One shaft has to join three things at a robot's elbow: a fork, an arm between its cheeks and a lever behind it. All positions are from the fork's middle plane. The fork's two ball bearings, 25 mm bore with 32 mm inner rings, lie at 30 to 42 mm in front and behind. The arm's split clamp, bore 22 mm, lies within 24 mm either side. Behind the rear bearing come a 4 mm ring and the lever's bearings, also 25 mm bore, in a stack that ends at 87.5 mm. M12 bolts with washers must clamp each stack of inner rings from its end. The arm loads the shaft with 2,450 N. The lever adds the pull of two rods, 2,400 N at 42.5 mm and 1,500 N at 95.5 mm behind the plane. Yearly need: 150.

The shaft is turned from stainless 304, 128.5 mm long. A 22 mm waist, 49 mm long, takes the arm's clamp. A 29 mm collar on each side of it keeps the clamp in place and locates a fork bearing on its inner ring.

The journals are 24.99 mm, so all inner rings slide on. The shaft ends 0.5 mm inside the outermost ring at both ends. The washers therefore press on the rings and never on the shaft, and no shims are needed. Each end is tapped M12, 25 mm deep.

The rods bend the shaft at the rear fork bearing with up to 2,400 × 6.5 + 1,500 × 59.5 = 105 N m. At the waist's rear edge 88 N m of that is left and the arm adds 14. On 22 mm this makes about 100 MPa, half of the steel's yield. This is the weakest section, and its sharp corner has to be proved in fatigue.

The model, in CadQuery:

```python
"""Elbow shaft B. Lower arm B is clamped in its waist; the lever turns on its long end."""

import math
import cadquery as cq

ARM_Y = -52.5  # middle plane of the arms; the base plate's front face is y = 0
LEVER_Y = 15
LEAD = 0.5  # lead-in chamfer of bores, spigots and shaft ends
SLIDING = 0.01  # play of the inner rings on their h6 journals
FORK_W = 84
ELBOW_BEARING = (25, 47, 12, 32)  # 6005-2RS: bore, outside, width, inner ring
TWIN_Y = 70
SHAFT_D = 22
COLLAR_D = 29
LUG_W = 48
STACK_GAP = 0.5  # shaft B ends this far inside its outermost rings, so that the end washers clamp the rings
LEVER_DEPTH = 20
TAP_DRILL = {4: 3.3, 5: 4.2, 6: 5, 8: 6.8, 12: 10.2}
SHAFT_THREAD = (12, 25, 30)


def tan(angle):
    return math.tan(math.radians(angle))


SEAT_Z = FORK_W / 2 - ELBOW_BEARING[2]  # inner faces of the elbow bearings, from the middle plane
RING_L = TWIN_Y - LUG_W / 2 - FORK_W / 2
LEVER_HUB_Z = FORK_W / 2 + RING_L
LEVER_HUB_FRONT = LEVER_Y - ARM_Y - LEVER_HUB_Z
LEVER_HUB_L = LEVER_HUB_FRONT + LEVER_DEPTH


def section(points):
    """The half section (radius, z) of a round piece."""
    return cq.Workplane("XZ").polyline(points).close()


def tapped(size, thread, drill):
    """A blind tapped hole, down from z = 0."""
    r, core = size / 2, TAP_DRILL[size] / 2
    return section(
        [(0, 0), (r, 0), (r, -thread), (core, -thread), (core, -drill), (0, -drill - core / tan(59))]
    ).revolve(360, (0, 0, 0), (0, 1, 0))


def stepped(steps):
    """The section of a shaft from steps (diameter, from z, to z), each end and rising step chamfered."""
    points = []
    for k, (d, z0, z1) in enumerate(steps):
        r = d / 2
        points += [(r - LEAD, z0), (r, z0 + LEAD)] if k == 0 or steps[k - 1][0] < d - 2.5 else [(r, z0)]
        points += [(r, z1 - LEAD), (r - LEAD, z1)] if k == len(steps) - 1 or steps[k + 1][0] < d - 2.5 else [(r, z1)]
    return [(0, steps[0][1]), *points, (0, steps[-1][2])]


STACK_FRONT, STACK_REAR = FORK_W / 2, LEVER_HUB_Z + LEVER_HUB_L
SHAFT_B_FRONT, SHAFT_B_REAR, WAIST_END = STACK_FRONT - STACK_GAP, STACK_REAR - STACK_GAP, LUG_W / 2 + LEAD
ELBOW_JOURNAL = ELBOW_BEARING[0] - SLIDING
ELBOW_SHAFT_B = [(ELBOW_JOURNAL, -SHAFT_B_REAR, -SEAT_Z), (COLLAR_D, -SEAT_Z, -WAIST_END), (SHAFT_D, -WAIST_END, WAIST_END),
                 (COLLAR_D, WAIST_END, SEAT_Z), (ELBOW_JOURNAL, SEAT_Z, SHAFT_B_FRONT)]

hole = tapped(*SHAFT_THREAD)
shaft = (
    section(stepped(ELBOW_SHAFT_B))
    .revolve(360, (0, 0, 0), (0, 1, 0))
    .cut(hole.translate((0, 0, SHAFT_B_FRONT)))
    .cut(hole.rotate((0, 0, 0), (1, 0, 0), 180).translate((0, 0, -SHAFT_B_REAR)))
)

result = shaft
```
